The left rear deck post ends in mid-air above a wheel module. This piece props it from the inner side; one is needed.

Datum: the post's axis, x toward the robot's middle, heights from the floor. The post is a 25.4 mm square tube that ends at 182.2. Its front face has 4.8 mm rivet holes on the axis every 12.7 mm, from 194.9 to 245.7. Below lies the module's base plate with its top at 117.5. In line with the post's front face it is solid only from x = 20 to 50; nearer the post there is a window. A round gear cover reaches to x = −12.5, up to a height of 162.

In a drop the post brings down about 200 N. Another gusset ties the post to the rail, so this one need not be fastened below.

The load has to travel from the post sideways to the solid part of the base plate. So the inner edge slopes outward from the post's width at the top to x = 50 at the foot. The foot's rounded corner ends its flat at x = 45, so it stands on about 25 mm of solid plate; on 6.35 mm thickness, 200 N is only about 1.3 MPa.

It is flat, so I route it from 6.35 mm 6061 plate. Only 65 mm of it stands free below the post, so it won't buckle under 200 N.

The outer edge follows the post at x = −12.7 down to its end. Carried on straight, it would touch the gear cover. Below the post it is cut back to x = −6, which leaves over 6 mm.

Five 5.1 mm holes match the post's row. Three rivets, in every second hole, are enough for 200 N.

The part in build123d (millimetres):

```python
"""Inner left gusset, drawn lying flat: x from the post's axis toward the robot's middle, y the height above the floor, z through the thickness."""

import math
from functools import cache
from build123d import *

def polar(r, angle, centre=(0, 0)):
    return centre[0] + r * math.cos(math.radians(angle)), centre[1] + r * math.sin(math.radians(angle))


def bearing_of(a, b):
    """The direction from a to b, in degrees."""
    return math.degrees(math.atan2(b[1] - a[1], b[0] - a[0]))


TUBE = 25.4
RAIL_H = 50.8
PITCH = 12.7  # hole pitch of the tubes
PLATE = 6.35
THICK = 9.525
RIVET_HOLE = 5.1
RAIL_Z = 31.75  # underside of the rails
RAIL_TOP = RAIL_Z + RAIL_H
BASE_Z = RAIL_TOP + TUBE  # underside of the module's base plate
COVER_TOP = 160
BEAM_TOP = 360
BEAM_Z = BEAM_TOP - TUBE / 2
POST_L = 177.8
GUSSET_HOLES = [BEAM_Z - k * PITCH for k in range(8, 13)]  # heights of the rivet holes above the floor


def closed(corners):
    """A face from corners, each one point or the three points of an arc, joined by straight lines."""
    edges = []
    for corner, after in zip(corners, corners[1:] + corners[:1]):
        if len(corner) == 3:
            edges.append(Edge.make_three_point_arc(*corner))
        if math.dist(corner[-1], after[0]) > 1e-5:
            edges.append(Edge.make_line(corner[-1], after[0]))
    face = Face(Wire(edges))
    return face if face.normal_at().Z > 0 else -face


def outline(points, r=0):
    """A polygon with its corners rounded by r, or by a point's own third number."""
    corners = []
    for before, p, after in zip(points[-1:] + points[:-1], points, points[1:] + points[:1]):
        radius, a, b = p[2] if len(p) > 2 else r, bearing_of(p, before), bearing_of(p, after)
        half = ((b - a + 180) % 360 - 180) / 2
        leg, rise = radius / math.tan(math.radians(abs(half))), radius / math.sin(math.radians(abs(half))) - radius
        corners.append([polar(leg, a, p), polar(rise, a + half, p), polar(leg, b, p)] if radius else [p[:2]])
    return closed(corners)


def discs(d, points):
    return [Face(Wire.make_circle(d / 2, Plane((*p[:2], 0)))) for p in points]


def cut_plate(edge, thickness, *openings):
    """A flat piece lying on z = 0: its outline less lists of openings."""
    with BuildPart() as plate:
        with BuildSketch():
            add(edge)
            if faces := [face for group in openings for face in group]:
                add(faces, mode=Mode.SUBTRACT)
        extrude(amount=thickness)
    return plate.part


def left_gusset(foot, *heel):
    slope = 0.28
    return outline([*(heel or [(-PITCH, foot)]), (PITCH + slope * (252 - foot), foot), (PITCH, 252), (-PITCH, 252)], 4), discs(RIVET_HOLE, [(0, z) for z in GUSSET_HOLES])


@cache
def make_inner_left_gusset():  # its heel is cut back for the module's cover
    edge, holes = left_gusset(BASE_Z + THICK, (-PITCH, BEAM_TOP - POST_L), (-6, COVER_TOP), (-6, BASE_Z + THICK))
    return cut_plate(edge, PLATE, holes)


result = make_inner_left_gusset()
```
